Rear end of a 60 mm square servo motor, 20,000 a year, IP65. It keeps brake dust from the encoder. Datum: joint face and axis; depths rearward, x right seen from the rear, y up, angles from x.

- Tube: bore 55, sealed by an O-ring 52.5 × 1.5; 2 mm dowel standing 2.5 out at (11.5, 27.5); M3 bolts reaching 8.1 deep at (−16, 26), (−26, −16), (16, −26), (26, 16).
- Brake: 48 diameter, back at 21; M3 threads at radius 21, 99°/219°/339°; dowel 2 × 2 at 294°; 1.75 N m.
- Bearing 6900 (10 × 22 × 6), front at 21.5, 51 N; wave washer behind, 1.5 high.
- Encoder: seat at 30.3, pilot 16.9; M2.5 screws at radius 19.5, 70°/190°/310°; board 46 across.
- Cover: at 41.6, pilot 54.2 reaching 1.25 in; M3 screws at (26, −16), (−16, −26), (−26, 16), (16, 26).
- Two receptacles: feet 25.7 square on y = 30, centred at x = ±15, depth 22; M2.5 on a 19.8 square. Power (+x) leads come from the brake and, through a notch in its rim at 54°, from the stator; signal leads come from the encoder. Earth needs an M3 screw.

Two chambers, two lead wells and a bearing seat in one piece call for a pressure die casting in A380. Cores from front and rear form the chambers, and one slide from above forms both wells.

A 4 mm wall separates brake and encoder. The brake sits in a 48.1 mm recess, flat against the wall, which takes its heat. The bearing enters from the front and floats against the washer; the brake's back then keeps it in. The 17 mm bore behind the washer also centres the encoder, so it is turned with the bearing seat.

The upper corners are filled to carry the receptacle feet. Lobes cored from the rear hollow them again, which keeps the casting even. The pad is cast with 0.8 mm of stock and milled flat for the foot seals.

The sides have 1° of draft, so the front end is about 0.6 mm smaller on each side than the frame. Screw holes that open to the outside are blind, to keep water out. The earth screw gets a milled, bare seat in the power well.

The model, in CadQuery:

```python
"""Rear housing. z is the depth behind the joint face; PLUG_Z, SIGNAL_WELL_Z and EARTH_Z count from the motor's mounting face, REAR_Z (75) before the joint."""

from math import cos, hypot, radians, sin, sqrt, tan
import cadquery as cq

SLIP = 0.03
LEAD_IN = 0.4
TAP_DRILL = {2: 1.6, 2.5: 2.05, 3: 2.5, 5: 4.2}
CLEAR = {2: 2.2, 2.5: 2.7, 3: 3.4}
GLAND_W = 2
GLAND_DEPTH = 1.2
GLAND_LAND = 1
SPIGOT_L = 4
FRAME, ARM, ARM_R, NOTCH_R = 60, 40, 3, 4
SCREW_NEAR, SCREW_FAR = 16, 26
FRONT_SCREWS = [(-SCREW_NEAR, SCREW_FAR), (-SCREW_FAR, -SCREW_NEAR), (SCREW_NEAR, -SCREW_FAR), (SCREW_FAR, SCREW_NEAR)]
COVER_SCREWS = [(y, x) for x, y in FRONT_SCREWS]  # in the other four shoulders
DOWEL_AT = (11.5, 27.5)
DOWEL_L = 6
DOWEL_HOLE_D, DOWEL_HOLE_L = 2.2, 3.5
HEAD_SINK_D = 6
FLANGE_T = 6.5
CORE_DRAFT, CAST_R = 3, 0.8
TUBE_L = 68.5
TUBE_BORE = 55
REAR_Z = FLANGE_T + TUBE_L
LEAD_TURN = 54  # turns the brake, so that the notch for the leads lies under the power receptacle
REAR_L, EAR_FRONT_L, EAR_L, EAR_D, EAR_R = 41.6, 5.5, 8, 70, 2.5
REAR_DRAFT, REAR_END_DRAFT, PAD_STOCK = 1, 2, 0.8  # drafted for its die
DIE_DRAFT, DEEP_DRAFT, DIE_STOCK, DIE_R = 2, 1.5, 0.4, 1.5
REAR_BEARING = (10, 22, 6, 13.8)  # 6900
CHAMBER_D, RECESS_FROM, WALL_FRONT, WALL_BACK = 50.4, 19, 21, 25
BEARING_SUNK, WAVE_GAP, LIP_BORE, LIP_T = 0.5, 1.5, 17, 1.3
REAR_BOSS_D, WALL_RIB_W, ENCODER_SEAT_D, SPOT_FACE = 29, 6, 46, 0.5
SHELL, ROOF_X, ROOF_Y, ROOF_BACK = 2.7, -7, 24.2, 40  # the encoder's chamber keeps a thicker roof for the foot screws
CAVITY_D = FRAME - 2 * SHELL
CUP_D, LOBE_FROM, LOBE_IN, LOBE_REACH, LOBE_R, LOBE_FLOOR, CORNER_FLOOR = 52, 10, 19.3, 47, 2.2, 12, 6
POCKET_D, POCKET_L, WELL_POCKET_L = 4.8, 17, 9  # cored from the joint face; the one before the power well is short
WELL_D, WELL_LOW_D, WELL_OUT, WELL_R, WELL_FLOOR, LEDGE_Y = 19.8, 19, 18.2, 2.2, 16, 27  # the power well, with its ledge for the earth screw
SIGNAL_WELL_W, SIGNAL_WELL_L, SIGNAL_WELL_Z, SIGNAL_WELL_FLOOR = 13, 7, 102, 22.5
TIE_LEAD_D, TIE_LEAD_L, TIE_THREAD_L, TIE_DRILL_L = 3.8, 3.4, 8.9, 10  # for the front screws
COVER_THREAD_L, COVER_DRILL_L, FOOT_THREAD_L, FOOT_DRILL_L, POST_THREAD_L, POST_DRILL_L = 6, 7.5, 3.8, 4.5, 5.7, 6.8
LIP_FRONT = WALL_FRONT + BEARING_SUNK + REAR_BEARING[2] + WAVE_GAP
LIP_BACK = LIP_FRONT + LIP_T
BRAKE_D = 48
BRAKE_PLAY = 0.1
BRAKE_PCD = 42
YOKE_DOWEL_IN = 4
YOKE_DOWEL_ANGLE = 240
BOLT_ANGLES = (45, 165, 285)
ENCODER_TURN = 130
POST_PCD = 39
POST_ANGLES = (60, 180, 300)
PLUG_X = 15
PLUG_Z = 97
FOOT_PITCH = 19.8
EARTH_X, EARTH_Y, EARTH_Z, EARTH_SEAT = 17, 26, 102, (11, 7)  # the seat is milled bare


def polar(radius, angle):
    return radius * cos(radians(angle)), radius * sin(radians(angle))


def lean(length, draft):
    """What a diameter gains over a length at a draft angle."""
    return 2 * length * tan(radians(draft))


FOOT_HOLES = [(i * FOOT_PITCH / 2, j * FOOT_PITCH / 2) for i, j in ((1, 1), (-1, 1), (-1, -1), (1, -1))]
WALL_BOLTS = [polar(BRAKE_PCD / 2, LEAD_TURN + a) for a in BOLT_ANGLES]
WALL_DOWEL, WALL_DOWEL_L = polar(BRAKE_PCD / 2, LEAD_TURN + YOKE_DOWEL_ANGLE), DOWEL_L - YOKE_DOWEL_IN + 0.5
WALL_POSTS = [polar(POST_PCD / 2, ENCODER_TURN + a) for a in POST_ANGLES]


def turned(*corners):
    """A section revolved about z. A corner is (diameter, z)."""
    return cq.Workplane("XZ").polyline([(d / 2, z) for d, z in corners]).close().revolve(360, (0, 0, 0), (0, 1, 0))


def spigot():
    """The spigot for the tube's bore, with the O-ring's gland."""
    d, floor = TUBE_BORE - SLIP, TUBE_BORE - 2 * GLAND_DEPTH
    near, far = -GLAND_LAND, -GLAND_LAND - GLAND_W
    return turned(
        (0, 0), (d, 0), (d, near), (floor, near), (floor, far), (d, far),
        (d, LEAD_IN - SPIGOT_L), (d - 2 * LEAD_IN, -SPIGOT_L), (0, -SPIGOT_L))


def frame_outline():
    """The cross of the frame, with its upper corners filled."""
    side, arm, pad = FRAME / 2, ARM / 2, FRAME / 2 + PAD_STOCK
    corners = [
        (-arm, -side, ARM_R), (arm, -side, ARM_R), (arm, -arm, NOTCH_R), (side, -arm, ARM_R),
        (side, pad, EAR_R), (-side, pad, EAR_R), (-side, -arm, ARM_R), (-arm, -arm, NOTCH_R)]
    points = [(x, y) for x, y, _ in corners]
    outline = cq.Sketch().polygon([*points, points[0]])
    for x, y, radius in corners:
        outline = outline.vertices(cq.selectors.NearestToPointSelector((x, y, 0))).fillet(radius).reset()
    return outline


def drill_holes(places, d, depth, thread=None, thread_l=0):
    """Blind holes with a drill's point, down the -z of each place; a thread is drawn at its major diameter."""
    mouth = [(thread, 0), (thread, -thread_l), (d, -thread_l)] if thread else [(d, 0)]
    hole = turned((0, 0), *mouth, (d, -depth), (0, -depth - d / 2 / tan(radians(70)))).val()
    return cq.Compound.makeCompound([hole.moved(place) for place in places])


def from_front(points, z):
    return [cq.Location((x, y, z), (180, 0, 0)) for x, y in points]


def from_rear(points, z):
    return [cq.Location((x, y, z)) for x, y in points]


def rear_skin():
    """The outside of the rear housing: drafted both ways from the parting, with a cone at each end of the filled corners."""
    parting, corner = REAR_L - EAR_L, hypot(FRAME, FRAME)
    outline = frame_outline()
    front = cq.Workplane("XY", origin=(0, 0, parting)).placeSketch(outline).extrude(-parting, taper=REAR_DRAFT)
    rear = cq.Workplane("XY", origin=(0, 0, parting)).placeSketch(outline).extrude(EAR_L, taper=REAR_END_DRAFT)
    ends = turned((0, 0), (EAR_D, 0), (corner, EAR_FRONT_L), (corner, parting), (EAR_D, REAR_L), (0, REAR_L))
    above_pad = cq.Workplane("XY", origin=(0, FRAME / 2, 0)).box(2 * FRAME, FRAME, 2 * FRAME, centered=(True, False, True))
    return front.union(rear).intersect(ends).cut(above_pad)


def lobe_core(corners, floor):
    """A lobe as deep as it goes; one that reaches into a filled corner steps over the front screw's thread."""
    rim = REAR_L + DIE_STOCK
    outline = cq.Sketch().polygon([*corners, corners[0]]).vertices().fillet(LOBE_R).reset()
    core = (
        cq.Workplane("XY", origin=(0, 0, rim))
        .placeSketch(outline)
        .extrude(floor - rim, taper=DEEP_DRAFT)
        .faces("<Z").edges().fillet(CAST_R)
    )
    if floor < LOBE_FLOOR:
        core = core.cut(cq.Workplane("XY").rect(FRAME, 2 * LOBE_IN).extrude(LOBE_FLOOR, taper=DEEP_DRAFT))
    return core


def lobes():
    """The four lobes, in the order of the front screws' shoulders from +x, +y on; the first two hollow the filled corners too."""
    out, side = CAVITY_D / 2, ARM / 2 - SHELL
    corner = lobe_core(
        [(LOBE_IN, LOBE_FROM), (out, LOBE_FROM), (out, LOBE_REACH - out), (LOBE_REACH - ROOF_Y, ROOF_Y), (LOBE_IN, ROOF_Y)],
        CORNER_FLOOR)
    plain = lobe_core([(side, LOBE_FROM), (out, LOBE_FROM), (out, side), (side, side)], LOBE_FLOOR)
    return [core.rotate((0, 0, 0), (0, 0, 1), 90 * k) for k, core in enumerate((corner, corner, plain, plain))]


def boss_outline(z, spread=0):
    """The round boss and its three ribs at a height, grown all round by spread."""
    radius, rib, blend = REAR_BOSS_D / 2 + spread, WALL_RIB_W / 2 + spread, DIE_R - spread
    end = POST_PCD / 2
    foot = sqrt((radius + blend) ** 2 - (rib + blend) ** 2)  # where the rib's side runs into its blend
    scale = radius / (radius + blend)
    on_round = (foot * scale, (rib + blend) * scale)

    def at(angle, u, v):
        c, s = cos(radians(angle)), sin(radians(angle))
        return u * c - v * s, u * s + v * c

    angles = [ENCODER_TURN + a for a in POST_ANGLES]
    outline = cq.Workplane("XY", origin=(0, 0, z)).moveTo(*at(angles[0], foot, -rib))
    for a, following in zip(angles, angles[1:] + angles[:1]):
        outline = (
            outline.lineTo(*at(a, end, -rib))
            .tangentArcPoint(at(a, end, rib), relative=False)
            .lineTo(*at(a, foot, rib))
            .tangentArcPoint(at(a, *on_round), relative=False)
            .tangentArcPoint(at(following, on_round[0], -on_round[1]), relative=False)
            .tangentArcPoint(at(following, foot, -rib), relative=False)
        )
    return outline.close().val()


def bearing_boss():
    """The boss behind the wall, as cast, with three ribs for the encoder's posts."""
    top = LIP_BACK + DIE_STOCK
    spread = lean(top - WALL_BACK, CORE_DRAFT) / 2
    return cq.Workplane(obj=cq.Solid.makeLoft([boss_outline(WALL_BACK, spread), boss_outline(top)]))


def encoder_chamber():
    """The cast room behind the wall: round, with a flat roof, and with four lobes that run on beside the brake's chamber."""
    rim = REAR_L + DIE_STOCK
    room = turned(
        (0, WALL_BACK), (CAVITY_D - lean(rim - WALL_BACK, DIE_DRAFT), WALL_BACK), (CAVITY_D, rim), (0, rim)
    ).faces("<Z").edges().fillet(DIE_R)
    roof_l = ROOF_BACK - WALL_BACK
    roof_w = FRAME + lean(roof_l, DIE_DRAFT)
    roof = (
        cq.Workplane("XY", origin=(ROOF_X + FRAME / 2, ROOF_Y + FRAME / 2, WALL_BACK))
        .rect(roof_w, roof_w)
        .extrude(roof_l, taper=DIE_DRAFT)
    )
    room = room.cut(roof)
    for lobe in lobes():
        room = room.union(lobe)
    cup = turned(
        (0, 0), (CUP_D + lean(WALL_BACK, DEEP_DRAFT), 0), (CUP_D, WALL_BACK), (0, WALL_BACK)
    ).faces(">Z").edges().fillet(CAST_R)
    room = room.cut(cup).cut(bearing_boss())
    floor = room.faces("|Z").filter(lambda face: len(face.innerWires()) > 0).val()
    return room.newObject(floor.innerWires()[0].Edges()).fillet(CAST_R)


def front_pockets():
    """What is cored from the joint face: a pocket in each shoulder that is tapped from the rear, and a lead to each front screw's thread."""
    pins = (
        cq.Workplane("XY", origin=(0, 0, -DIE_STOCK))
        .pushPoints(FRONT_SCREWS)
        .circle(TIE_LEAD_D / 2)
        .extrude(TIE_LEAD_L + DIE_STOCK, taper=DIE_DRAFT)
    )
    for x, y in COVER_SCREWS:
        length = WELL_POCKET_L if min(x, y) > 0 else POCKET_L
        pins = pins.union(
            cq.Workplane("XY", origin=(x, y, -DIE_STOCK))
            .circle(POCKET_D / 2)
            .extrude(length + DIE_STOCK, taper=DIE_DRAFT)
            .faces(">Z").edges().fillet(CAST_R)
        )
    return pins


def on_pad(x, z, y=FRAME / 2):
    return cq.Location((x, y, z - REAR_Z), (-90, 0, 0))


def pad_plane(x, z, y):
    return cq.Workplane(cq.Plane((x, y, z - REAR_Z), (1, 0, 0), (0, 1, 0)))


def lead_wells():
    """The wells under the receptacles. The signal well opens only into the encoder's chamber; the power well only into the brake's, and keeps a ledge. The earth screw closes its own thread, which runs through the ledge into the encoder's chamber."""
    top = FRAME / 2 + PAD_STOCK + 1
    signal = (
        pad_plane(-PLUG_X, SIGNAL_WELL_Z, top)
        .placeSketch(cq.Sketch().rect(SIGNAL_WELL_W, SIGNAL_WELL_L).vertices().fillet(WELL_R).reset())
        .extrude(SIGNAL_WELL_FLOOR - top, taper=DIE_DRAFT)
    )
    power = pad_plane(PLUG_X, PLUG_Z, top).circle(WELL_D / 2).extrude(LEDGE_Y - top, taper=DIE_DRAFT)
    shaft = (
        cq.Sketch()
        .circle(WELL_LOW_D / 2)
        .push([(WELL_OUT - PLUG_X - WELL_D / 2, WELL_D / 2)])
        .rect(WELL_D, WELL_D, mode="i")
        .reset()
        .vertices()
        .fillet(WELL_R)
        .reset()
    )
    low = pad_plane(PLUG_X, PLUG_Z, LEDGE_Y).placeSketch(shaft).extrude(WELL_FLOOR - LEDGE_Y, taper=DIE_DRAFT)
    return power.union(low).union(signal)


seat, recess = REAR_BEARING[1], BRAKE_D + BRAKE_PLAY
housing = rear_skin().union(spigot())

# the brake's chamber, with its cast wall from the recess out to the mouth, and the bearing's seat
housing = housing.cut(turned(
    (0, LIP_BACK), (LIP_BORE, LIP_BACK), (LIP_BORE, LIP_FRONT), (seat, LIP_FRONT),
    (seat, WALL_FRONT + LEAD_IN), (seat + 2 * LEAD_IN, WALL_FRONT), (recess, WALL_FRONT), (recess, RECESS_FROM + LEAD_IN),
    (CHAMBER_D - lean(SPIGOT_L + RECESS_FROM, DIE_DRAFT), RECESS_FROM), (CHAMBER_D, -SPIGOT_L), (0, -SPIGOT_L)))
for core in (encoder_chamber(), front_pockets(), lead_wells()):
    housing = housing.cut(core)

housing = housing.cut(cq.Workplane("XY", origin=(0, 0, LIP_BACK)).circle(ENCODER_SEAT_D / 2).extrude(2 * DIE_STOCK))
housing = (
    housing.copyWorkplane(cq.Workplane("XY", origin=(0, 0, WALL_BACK + DIE_R)))
    .pushPoints(WALL_BOLTS)
    .cboreHole(CLEAR[3], HEAD_SINK_D, DIE_R + SPOT_FACE, WALL_BACK + DIE_R - WALL_FRONT)
)

feet = [on_pad(side * PLUG_X + x, PLUG_Z + z) for side in (1, -1) for x, z in FOOT_HOLES]
for holes in (
    drill_holes(from_front(FRONT_SCREWS, 0), TAP_DRILL[3], TIE_DRILL_L, 3, TIE_THREAD_L),
    drill_holes(from_rear(WALL_POSTS, LIP_BACK), TAP_DRILL[2.5], POST_DRILL_L, 2.5, POST_THREAD_L),
    drill_holes(from_rear(COVER_SCREWS, REAR_L), TAP_DRILL[3], COVER_DRILL_L, 3, COVER_THREAD_L),
    drill_holes(from_front([DOWEL_AT], 0), DOWEL_HOLE_D, DOWEL_HOLE_L),
    drill_holes(from_front([WALL_DOWEL], WALL_FRONT), DOWEL_HOLE_D, WALL_DOWEL_L),
    drill_holes(feet, TAP_DRILL[2.5], FOOT_DRILL_L, 2.5, FOOT_THREAD_L),
):
    housing = housing.cut(holes)

housing = housing.cut(pad_plane(PLUG_X, EARTH_Z, EARTH_Y).slot2D(*EARTH_SEAT).extrude(LEDGE_Y - EARTH_Y))
housing = housing.cut(pad_plane(EARTH_X, EARTH_Z, EARTH_Y).circle(3 / 2).extrude(WELL_FLOOR - EARTH_Y))

result = housing
```
